- Passes the clamping force of a lock nut to the upper bearing of a vertical ball screw.
- Datum: top face of the bearing, on the screw's axis; heights upward, in mm.
- Shaft: 12 diameter, with its M12 x 1 thread from 3 to 15, where the journal ends.
- Bearing inner ring: 12 bore, 17.1 outside. The outer ring doesn't turn and must not be touched.
- A fixed cap round the shaft, bore 24, reaches 4 up; its screw heads reach 7.
- Lock nut: 22 diameter, 8 high, 19 across flats; it must sit wholly on the thread and take a spanner above the screw heads.
- Load: up to 1350 N downward from the lift, besides the nut's preload. It turns with the shaft at up to 900 rpm.
- Dry indoor air, with some bearing grease.
- 50 a year.

Length is the main choice. The nut needs 8 of thread below the journal's end at 15, so the spacer can be 7 at most. It should also keep the nut out of the cap's bore, which ends at 4. I take 6: the nut then sits from 6 to 14, and 7 of its flats stand above the screw heads.

The outside is 16, inside the inner ring's 17.1, so it can't reach the outer ring and clears the cap's bore by 4 all round. The bore is 12.1, which slips over journal and thread.

That leaves a ring of 86 mm². The lift's 1350 N puts 16 MPa on it, small for any steel. I choose 303 stainless because it turns freely and needs no plating on its two bearing faces. It is a plain ring, turned from bar and parted off.

The model, in build123d:

```python
"""Bearing spacer."""

from build123d import *

X, Y, Z, ORIGIN = Vector(1, 0, 0), Vector(0, 1, 0), Vector(0, 0, 1), Vector(0, 0, 0)
SCREW_D = 16
FIXED_BEARING = (12, 17.1, 28, 8)
SPACER_BORE, SPACER_L = FIXED_BEARING[0] + 0.1, 6
ON_Z = (Align.CENTER, Align.CENTER, Align.MIN)


def facing(at, way):
    """The place at a point whose z axis points along way; its x axis stays level."""
    return Plane(origin=at, x_dir=Y if abs(way.X) else X, z_dir=way).location


def boss(d, length, *spots, way=Z, mode=Mode.ADD):
    with Locations([facing(at, way) for at in spots or [ORIGIN]]):
        Cylinder(d / 2, length, align=ON_Z, mode=mode)


inside = SPACER_BORE
outside = SCREW_D
length = SPACER_L

with BuildPart() as ring:
    boss(outside, length)
    Hole(inside / 2)

result = ring.part
```
